The rotor carries a sliding contact round with a throttle shaft, so that the engine computer can read its angle. Datum: shaft axis and mounting pad, z up, mm; +y is the contact's side.

The shaft is 7.96 in diameter, up to z 3, with a flat at y −3; the rotor must slide on blind. The housing has a 12.5 hole for a hub, above z −6, and a floor at z 3. A pocket in that floor, 1.2 deep and out to radius 10, runs from −20° to 105° about +x when shut, and must stop the rotor 10° beyond each end of its 85° travel. A spring fills the space out to radius 8.2 below the floor; its 0.6 tang points up at radius 7.3, −60.5°.

The contact is 0.1 sheet with 1.5 holes at (−3, 7.7) and (2.5, 7.7), lying at z 5. The track board above has a 3.6 centre hole; the lid is at z 10.3. Needed: 100,000 yearly, −40 to 120 °C.

Moulded PBT-GF30 gives the hub, stop and contact mounting in one shot and keeps its size in the heat.

A disc of 20.4 mm, 2 mm thick, runs on the housing's floor. Under it a 20 degree lug drops 1 mm into the pocket; 125 degrees less the lug leaves 105, which is the travel plus 10 at each end. The 12 mm hub goes down the hole with 0.25 mm a side.

The D-shaped bore clears the shaft by at least 0.05 mm all round, so it slides on, and a flared mouth finds the shaft unseen. It is closed above, which keeps the disc whole under the contact. A 1 mm hole takes the spring's tang.

Two 1.4 mm pegs pass through the contact and are heat staked to 2.2 mm heads; two pegs stop it from turning. A thin centre post passes through the board and ends 0.3 mm below the lid, which keeps the rotor from lifting.

The model, in CadQuery:

```python
"""Sensor rotor."""

from math import cos, radians, sin, tan
import cadquery as cq

TOP = 52
SHUT = 5
SHAFT_END = 8
END_FLAT = 3
SHAFT_TOP = 55
SENSOR_TURN = 25
SENSOR_FOOT = -6
SENSOR_FLOOR = 3
SENSOR_TOP = 11.5
DRAFT = 1
ROTOR_HUB = 12
ROTOR_R = 10.2
ROTOR_TOP = 5
ROTOR_POST = 2.6
ROTOR_TURN = SHUT - SENSOR_TURN
PEGS, PEG, PEG_HEAD = [(-3, 7.7), (2.5, 7.7)], 1.4, (2.2, 0.5)
WELL_R = 8.2
LUG_R = 9.6
LUG_ARC = 20
LUG_H = 1
ROTOR_WIRE = 0.6
ROTOR_COIL = 7.2
ROTOR_COILS = 4.75
ROTOR_BEND = 1.2
LID_T = 1.2
WIPER_T = 0.1


def rod(z, d, length, taper=0):
    """A round rod on the Z axis, from z up or down by length, narrowing by taper."""
    end = d / 2 - abs(length) * tan(radians(taper))
    return (
        cq.Workplane("XZ")
        .polyline([(0, z), (d / 2, z), (end, z + length), (0, z + length)])
        .close()
        .revolve(360, (0, 0, 0), (0, 1, 0))
    )


def d_hole(z, depth, taper):
    """Fits the throttle shaft's upper flat, for the sensor."""
    flat = END_FLAT + 0.05
    foot = flat + depth * tan(radians(taper))
    flat_side = (
        cq.Workplane("YZ")
        .polyline([(-flat, z), (-foot, z - depth), (SHAFT_END, z - depth), (SHAFT_END, z)])
        .close()
        .extrude(SHAFT_END, both=True)
    )
    return rod(z, SHAFT_END + 0.1, -depth, -taper).intersect(flat_side)


staked = True

head, height = PEG_HEAD
roof = SHAFT_TOP - TOP + 0.4
tang_turn = 360 * ROTOR_COILS + 1.5 - ROTOR_TURN

rotor = rod(ROTOR_TOP, 2 * ROTOR_R, SENSOR_FLOOR - ROTOR_TOP, DRAFT)  # runs on the housing's floor

# stop lug
lug_x, lug_y = LUG_R * cos(radians(LUG_ARC / 2)), LUG_R * sin(radians(LUG_ARC / 2))
lug = (
    cq.Workplane("XY", origin=(0, 0, SENSOR_FLOOR))
    .moveTo(0, 0)
    .lineTo(lug_x, -lug_y)
    .threePointArc((LUG_R, 0), (lug_x, lug_y))
    .close()
    .extrude(-LUG_H)
    .cut(rod(SENSOR_FLOOR, 2 * WELL_R, -LUG_H))
)
rotor = rotor.union(lug)

rotor = rotor.union(rod(SENSOR_FLOOR, ROTOR_HUB, SENSOR_FOOT - SENSOR_FLOOR, 0.5))
rotor = rotor.union(rod(ROTOR_TOP, ROTOR_POST, SENSOR_TOP - LID_T - 0.3 - ROTOR_TOP, 2))  # passes the board; the lid keeps it down
rotor = rotor.cut(d_hole(roof, roof - SENSOR_FOOT, 0.5))  # slides on to the shaft
rotor = rotor.cut(d_hole(SENSOR_FOOT + 1.2, 1.2, 35))  # lead-in

# hole for the spring's tang
rotor = rotor.cut(
    cq.Workplane("XY", origin=(0, 0, ROTOR_TOP))
    .transformed(rotate=(0, 0, tang_turn))
    .moveTo(ROTOR_COIL, ROTOR_BEND)
    .circle((ROTOR_WIRE + 0.4) / 2)
    .extrude(SENSOR_FLOOR - ROTOR_TOP)
)

rotor = rotor.union(
    cq.Workplane("XY", origin=(0, 0, ROTOR_TOP))
    .pushPoints(PEGS)
    .circle(PEG / 2)
    .extrude(WIPER_T if staked else WIPER_T + height * (head / PEG) ** 2)
)
if staked:
    rotor = rotor.union(
        cq.Workplane("XY", origin=(0, 0, ROTOR_TOP + WIPER_T))
        .pushPoints(PEGS)
        .circle(head / 2)
        .extrude(height)
    )

result = rotor
```
